Each of a drone's two rotor booms is a plastic shell 1 mm thick with four carbon rods inside, and needs a cross piece just behind the front lift motor to tie rods, shell and motor seat together; that makes 600 a year. From the boom's axis, the shell here is 68 mm wide and 50 mm high outside with a flat top and bottom, the 4 mm rods run at 15.9 mm to each side and 18.5 mm up and down, and a strip 12 mm high and 0.5 mm thick covers the seam on each flank. The motor stands on a metal disc 50 mm in diameter and 3 mm thick, flush with the boom's top and centred 23 mm ahead of this piece; it lifts with up to 50 N, and its three power leads must pass aft.

Four rods, a thin shell and the rim of a metal disc all have to meet in one plane. A plate across the boom does it, laser-cut from 3 mm birch plywood. It is light, takes adhesive well and costs no tool.

The outline fits the shell with a thin bond line, about 65 x 48 mm, and is notched 13 mm high on both flanks for the seam strips. Four 4.2 mm holes hold the rods at their spacing, so they work together in bending.

At the top a notch 25.7 mm wide takes the disc's rim. That is the disc's chord at the plate's nearer face, with 0.1 mm at each side for adhesive. The rim is thereby tied to the rods and the shell.

An oval window of 40 x 30 mm lets the three leads through and still leaves wood round every rod.

CAD program (FreeCAD, mm):

```python
"""Front former, drawn flat: the boom's axis passes through the origin, y is up and z runs aft from the front face."""

import math
import FreeCAD as App
import Part
from FreeCAD import Vector

AXIS_Z = 235  # thrust line and boom axes
WING_Z = 260  # the wing's flat underside
ROTOR_Y = (245, -595)
SHELL = 1.0  # pod and booms
GLUE = 0.1  # bond line
DRAFT = 2  # toward the parting of the shells
PLY = 3
PLATE = 3
BOOM_ROWS = [(286, 5, -5, 5, 2, 2), (283, 14, -14, 14, 2.2, 2.2), (275, 25, -23, 24, 3, 2.6), (262, 33, -28, 28, 3.5, 3), (245, 37, -29, 29, 3.5, 3),
             (215, 33, -29, 29, 3.4, 3), (175, 25, -28, 28, 3, 3), (130, 22.5, -28, 28, 3, 3), (-470, 22.5, -28, 28, 3, 3), (-520, 26, -28, 28, 3, 3),
             (-565, 34, -29, 29, 3.4, 3), (-595, 37, -29, 29, 3.5, 3), (-622, 33, -27, 28, 3.2, 2.8), (-650, 22, -21, 21, 2.4, 2.3),
             (-680, 16, -16, 16, 2, 2), (-710, 13.8, -13.8, 13.8, 2, 2), (-728, 13.8, -13.8, 13.8, 2, 2)]
BOOM_FLAT = WING_Z - AXIS_Z
LONGERON_D, LONGERON_PITCH = 4, (31.8, 37)  # carbon, in the boom's four corners from motor to motor
BOOM_STRIP = (12, 0.5)
FORMER_AT, FORMER_WINDOW = 23, (20, 15)  # from a motor's axis
MOTOR_PLATE_D = 50
FAR = 400  # past any piece's edge


def tan(degrees):
    return math.tan(math.radians(degrees))


def between(rows, at):
    """The row at a station, on curves that pass through the given rows and never overshoot them."""
    rows = sorted(rows)
    k = min(max(sum(r[0] <= at for r in rows) - 1, 0), len(rows) - 2)

    def rate(i):
        return [(v - u) / (rows[i + 1][0] - rows[i][0]) for u, v in zip(rows[i], rows[i + 1])]

    def slope(i):
        if i in (0, len(rows) - 1):
            return rate(min(i, len(rows) - 2))
        g, h = rows[i][0] - rows[i - 1][0], rows[i + 1][0] - rows[i][0]
        return [3 * (g + h) / ((2 * h + g) / p + (h + 2 * g) / q) if p * q > 0 else 0 for p, q in zip(rate(i - 1), rate(i))]

    step = rows[k + 1][0] - rows[k][0]
    t = (at - rows[k][0]) / step
    return [(1 + 2 * t) * (1 - t) ** 2 * a + t * (1 - t) ** 2 * step * p + t * t * (3 - 2 * t) * b + t * t * (t - 1) * step * q
            for a, b, p, q in zip(rows[k], rows[k + 1], slope(k), slope(k + 1))]


def hull_point(rows, y, turn):
    _, wide, belly, back, above, below = between(rows, y)
    c, s = math.cos(turn), math.sin(turn)
    high, n = (back, above) if s > 0 else (-belly, below)
    reach = (abs(c) ** n + abs(s) ** n) ** (-1 / n)
    u, v = reach * c, reach * s
    return Vector(u * (wide - tan(DRAFT) * high * abs(v)), y, v * high)


def hull_points(rows, y, inset=0, count=32):
    """Round the hull at y, inset square to its surface."""
    points = []
    for k in range(count):
        turn = math.pi * (1 + 2 * k / count)
        along = hull_point(rows, y + 0.2, turn) - hull_point(rows, y - 0.2, turn)
        normal = along.cross(hull_point(rows, y, turn + 0.01) - hull_point(rows, y, turn - 0.01)).normalize()
        points.append(hull_point(rows, y, turn) - Vector(normal.x, 0, normal.z) * (inset / (1 - normal.y ** 2)))
    return points


def hull_ring(rows, y, inset=0):
    """The hull's outline at y, laid flat in x and height."""
    points = [Vector(p.x, p.z, 0) for p in hull_points(rows, y, inset)]
    curve = Part.BSplineCurve()
    curve.interpolate(Points=points, PeriodicFlag=True, Parameters=[float(i) for i in range(len(points) + 1)])
    curve.setOrigin(len(points) // 4 + 1)  # the seam goes to the belly, where the flat trims it off
    return Part.Wire(curve.toShape())


def hull_section(rows, y, thick, inset):
    """What fits the hull from y to y + thick, as a flat face in x and height."""
    faces = [Part.Face(hull_ring(rows, at, inset)) for at in (y, y + thick)]
    return min(faces, key=lambda face: face.Area)


def corners(at, pitch):
    return [(at[0] + i * pitch[0] / 2, at[1] + j * pitch[1] / 2) for i in (1, -1) for j in (1, -1)]


def rectangle(width, height, y=0):
    """A flat face centred on (0, y)."""
    return Part.makePlane(width, height, Vector(-width / 2, y - height / 2, 0))


def boom_section(y, thick, inset):
    room = hull_section(BOOM_ROWS, y, thick, inset).common(rectangle(FAR, 2 * (BOOM_FLAT - inset)))
    return room.Faces[0]


def boom_outline(y, thick):
    """What fits the boom from y to y + thick, notched for the seam strips."""
    notches = rectangle(FAR, BOOM_STRIP[0] + 1).cut(boom_section(y, thick, SHELL + BOOM_STRIP[1] + 3 * GLUE))
    outline = boom_section(y, thick, SHELL + 1.5 * GLUE).cut(notches.Faces)
    return outline.Faces[0]


FORMERS = {"Nose": ROTOR_Y[0] + FORMER_AT, "Front": ROTOR_Y[0] - FORMER_AT, "Rear": ROTOR_Y[1] + FORMER_AT}


def former_outline(y):
    """Ties the longerons and a motor plate's rim to the skin"""
    window = Part.Ellipse(Vector(0, 0, 0), *FORMER_WINDOW)
    holes = [Part.Circle(Vector(x, z, 0), Vector(0, 0, 1), LONGERON_D / 2 + GLUE) for x, z in corners((0, 0), LONGERON_PITCH)]
    openings = [Part.Face(Part.Wire(curve.toShape())) for curve in [window] + holes]
    openings.append(rectangle(2 * math.sqrt((MOTOR_PLATE_D / 2) ** 2 - (FORMER_AT - PLY / 2) ** 2) + 2 * GLUE, 2 * (PLATE + GLUE), BOOM_FLAT))
    return boom_outline(y - PLY / 2, PLY).cut(openings).Faces[0]


name = "Front"

result = former_outline(FORMERS[name]).extrude(Vector(0, 0, PLY))
Part.show(result)
```
